Each cleaning pad of the robot hangs on one of these shafts. It carries 1 N m, with peaks of 2 N m, from a gear to the pad's wheel. The wheel's end gets wet.

Heights run from the end face on which the wheel seats. The wheel's plastic socket is a hexagon, 10.05 mm across flats at its floor and 9.3 mm deep. An M4 screw through that floor reaches 6 mm in.

Two 6801 ball bearings, 12 mm bore and 5 mm wide, lie from 10.2 to 15.2 mm and from 24.2 to 29.2 mm. Both go on from the ends, with the nylon gear between them. Its hub is 19.5 mm across and runs from 15.8 to 22.2 mm, and it must never slip.

Suction thrusts it from the glass with 15 N; the weight adds 13 N sideways, at -9.3 mm. Yearly need: 200,000.

Water reaches the wheel's end, so the shaft is stainless steel, in free-cutting 303, turned from bar. Both bearing seats are cut in one chucking, so they run true to each other. They measure 12.006 mm, a light press fit.

Between them stands a collar, 14.5 mm across and 9 mm long. Its shoulders locate both bearings, and the upper one passes on the 15 N of thrust. The collar is knurled and the gear moulded round it, so no key or pin can work loose. On a smooth collar the gear could slip: nylon that takes up water can swell 1.6 per cent, which lifts the hub 0.12 mm off the steel all round. The knurl is straight, of 0.8 mm pitch, and runs from 16.4 to 21.6 mm, inside the gear's hub. Its 57 grooves are 0.3 mm deep, so 0.18 mm of the swollen nylon still stands in them and bears about 5 MPa at 2 N m. Their closed ends keep the gear from sliding along the shaft. The knurled band is first turned 0.23 mm smaller, and rolling raises its crests to the collar's 14.5 mm.

The wheel's end is milled to a hexagon 10 mm across flats over 9.5 mm. If the pressure rises evenly from the middle of each flat, it peaks near 7 MPa at 1 N m, which a plastic socket bears. The corners are turned to 11.4 mm, so the lower bearing slides over them.

The M4 thread is 8 mm deep in a 10.5 mm hole, so the screw never bottoms.

CAD program (CadQuery, mm):

```python
"""Output shaft."""

import math

import cadquery as cq

BEARING_BORE = 12
BEARING_W = 5
BEARING_Z = (19.5, 33.5)
SHAFT_Z, SHAFT_FLATS, SHAFT_CORNERS, SHAFT_FLATS_L, COLLAR_D = 9.3, 10, 11.4, 9.5, 14.5  # the hexagon presses the wheel's socket with 7 MPa at 1 N m
SHAFT_TAP, SHAFT_PITCH, SHAFT_TAP_L, SHAFT_DRILL_L = 4, 0.7, 8, 10.5
KNURL_Z, KNURL_RIDGES, KNURL_DEPTH = (16.4, 21.6), 57, 0.3  # on the collar, inside the gear's hub; 0.8 mm pitch


def shaft_outline():
    """(radius, height) of the wheel shaft, from the wheel's end up; its seats are k5."""
    nose, r, collar, c = SHAFT_CORNERS / 2, (BEARING_BORE + 0.006) / 2, COLLAR_D / 2, 0.4
    low, high, end = BEARING_Z[0] + BEARING_W - SHAFT_Z, BEARING_Z[1] - SHAFT_Z, BEARING_Z[1] + BEARING_W - SHAFT_Z
    return [(nose - 1, 0), (nose, 1), (nose, SHAFT_FLATS_L), (r, SHAFT_FLATS_L + 0.6), (r, low), (collar, low), (collar, high - c), (collar - c, high), (r, high), (r, end - c), (r - c, end)]


# A hexagon for the wheel, a thread for its screw, and a knurled collar for the gear
end, tap, core = shaft_outline()[-1][1], SHAFT_TAP / 2, (SHAFT_TAP - SHAFT_PITCH) / 2
hole = [(0, SHAFT_DRILL_L + 0.6 * core), (core, SHAFT_DRILL_L), (core, SHAFT_TAP_L), (tap, SHAFT_TAP_L), (tap, 0)]
shaft = (
    cq.Workplane("XZ")
    .polyline([*shaft_outline(), (0, end), *hole])
    .close()
    .revolve(360, (0, 0, 0), (0, 1, 0))
)
flats = (
    cq.Workplane("XY")
    .polygon(6, SHAFT_FLATS / math.cos(math.radians(30)))
    .circle(COLLAR_D / 2)
    .extrude(SHAFT_FLATS_L)
)
# The knurl's grooves, which the gear's nylon fills
grooves = (
    cq.Workplane("XY", origin=(0, 0, KNURL_Z[0]))
    .polarArray(COLLAR_D / 2 + 0.08, 0, 360, KNURL_RIDGES)
    .polygon(4, 2 * (KNURL_DEPTH + 0.08))
    .extrude(KNURL_Z[1] - KNURL_Z[0])
)

result = shaft.cut(flats).cut(grooves)
```
